Each suction cup of a sheet lifter hangs on a steel stem that must slide up 12 mm when the cup meets the sheet. Design the guide for that stem. One machine has 23, so we need 1,380 a year.

- Stem: 13.94 mm across, with a 22 mm head below. With the stem fully out, the head's top is 35 mm below the bar that holds the guide.
- Valve: 20 mm across, screwed onto the stem's top, with its underside 110 mm above the head's top. It lands on the guide's upper end, which stops the stem there and carries the cup's share of the sheet.
- Spring: round the stem, 22 mm outside and 18.8 inside, standing on the head and 29 mm long when fitted. It must not be pressed shorter than 17 mm.
- Bar: a 60 mm high tube with 20.5 mm holes through top and bottom. A 10 mm thick M20 x 1.5 nut is available.
- The stem has a lengthwise slot for an M3 set screw 8 mm long, which stops it turning. With the stem out, the screw belongs 32 mm above the head's top.

The lip is 85 mm below the bar and is dragged sideways with about 77 N. There is dust, and nobody will oil it.

A steel stem sliding dry asks for a different metal, so the guide is turned from brass bar, which also cuts fast at this number. It is nickel plated before the bore is reamed, so that the stem slides on bare brass and not on nickel.

The bore is reamed to 14 mm, 0.06 mm over the stem, and runs the full 98 mm. Over that length the play moves the lip by only about 0.07 mm.

From below there are three steps:
- An 18 mm nose, 17 mm long, centres the spring. It also ends 12 mm above the stem's head, so it stops the stroke just as the spring reaches 17 mm.
- A 27 x 6 mm flange rests against the bar and gives the spring its upper seat. The M3 thread goes in through its rim, where the wall is thickest.
- The M20 x 1.5 shank rises 75 mm, through the 60 mm bar and the nut, and 5 mm past it. That puts its end 110 mm above the stem's head, where the valve lands, so it must not be cut shorter. Its end has a 1 mm chamfer to start the nut.

The model, in FreeCAD:

```python
"""Cup guide. The origin is the middle of the nose's lower end, 23 mm below the bar; Z points up."""

import FreeCAD as App
import Part
from FreeCAD import Vector

PX = Vector(1, 0, 0)
GUIDE_BORE, GUIDE_D, GUIDE_NOSE, GUIDE_FLANGE, GUIDE_LENGTH = 14, 20, (18, 17), (27, 6), 98  # M20 x 1.5
GUIDE_SCREW = GUIDE_NOSE[1] + GUIDE_FLANGE[1] / 2


def disc(d, z0, z1):
    return Part.makeCylinder(d / 2, z1 - z0, Vector(0, 0, z0))


def rims(part, d, *heights):
    """The circular edges of that diameter at those heights."""
    return [e for e in part.Edges if isinstance(e.Curve, Part.Circle) and abs(2 * e.Curve.Radius - d) < 0.01 and any(abs(e.Curve.Center.z - z) < 0.01 for z in heights)]


guide = disc(GUIDE_NOSE[0], 0, GUIDE_NOSE[1])
guide = guide.multiFuse([
    disc(GUIDE_FLANGE[0], GUIDE_NOSE[1], GUIDE_NOSE[1] + GUIDE_FLANGE[1]),
    disc(GUIDE_D, GUIDE_NOSE[1], GUIDE_LENGTH),
]).removeSplitter()
guide = guide.cut(disc(GUIDE_BORE, -1, GUIDE_LENGTH + 1))
guide = guide.makeChamfer(1, rims(guide, GUIDE_D, GUIDE_LENGTH))
guide = guide.cut(Part.makeCylinder(3 / 2, GUIDE_FLANGE[0], Vector(0, 0, GUIDE_SCREW), PX))

result = guide
Part.show(result)
```
